Passengers board a 1:24 model tram by a step under each side of its end platforms. Design that step.

- The platform is 3 mm thick. A slot 12.2 mm long and 2.2 mm wide goes through it, parallel to the platform's edge and centred 4.5 mm inside it.
- The tread should show beyond the platform's edge, about halfway between the platform and the rail. The rail is 31 mm below the platform's underside.
- Nothing may reach further than 12 mm outwards from the slot's centre, where the car's side ends.
- Someone will pick the model up by a step: allow 9 N upwards on the tread's outer edge.
- Dry use, indoors and out.
- 4,000 a year, so a tool for this part can be paid for.

A tread, a back and two shaped cheeks in one small piece suit a zinc die casting, and 4,000 a year can bear its tool.

The casting is a box open towards the outside, 30 mm long and 15 mm high, with walls of 1.5 mm at the back, which the draft thins to 1.05 mm at the tread's outer edge. The open side lets the die draw straight out, with 1 degree of draft outside and 2 degrees inside. The cheeks curve from 4.5 mm deep at the top to 9.6 mm at the tread, which reaches 4.1 mm past the platform's edge.

A tab 12 mm long and 2 mm thick enters the slot, and the box's flat top is glued to the platform's underside. Lifting presses the top's outer edge against the platform and pulls at the tab with about 9 × 5.1 / 3.5 = 13 N, or 0.2 MPa on its two broad glued faces.

With 9 N on the tread's edge, 8.1 mm from the back wall, the root sees 9 × 8.1 / (30 × 1.5² / 6) = 6.5 MPa, which is little for zinc.

CAD program (CadQuery, mm):

```python
"""Step. x points outwards from the tab's inner face, 1 mm inside the slot's centre; z points up from the platform's underside."""

import cadquery as cq

PLY = 2
THICK = 3
DRAFT = 2
TAB = 6
STEP_L = 30
STEP_H = 15
STEP_OUT = 9.6
STEP_TOP = 4.5

wall, knee = 1.5, (7, -7.5)

pocket = (
    cq.Workplane("YZ", origin=(wall, 0, -STEP_H / 2))
    .placeSketch(
        cq.Sketch().rect(STEP_L - 2 * wall, STEP_H - 2 * wall).vertices().fillet(0.6)
    )
    .extrude(STEP_OUT, taper=-DRAFT)
)

profile = (
    cq.Workplane("XZ")
    .moveTo(STEP_OUT, -12.5)
    .lineTo(STEP_OUT, -STEP_H - 1)
    .lineTo(0, -STEP_H - 1)
    .lineTo(0, 1)
    .lineTo(STEP_TOP, 1)
    .lineTo(STEP_TOP, -1.5)
    .radiusArc(knee, -10)
    .radiusArc((STEP_OUT, -12.5), 8)
    .close()
    .extrude(STEP_L, both=True)
)

# tab into the platform
tab = (
    cq.Workplane("YZ", origin=(0, 0, (THICK - 0.5) / 2))
    .rect(2 * TAB, THICK + 0.5)
    .extrude(PLY, taper=DRAFT / 2)
)

result = (
    cq.Workplane("YZ", origin=(0, 0, -STEP_H / 2))
    .rect(STEP_L, STEP_H)
    .extrude(STEP_OUT + 1, taper=DRAFT / 2)
    .cut(pocket)
    .faces("|X")
    .faces(">X[1]")
    .edges()
    .fillet(0.4)
    .intersect(profile)
    .union(tab)
)
```
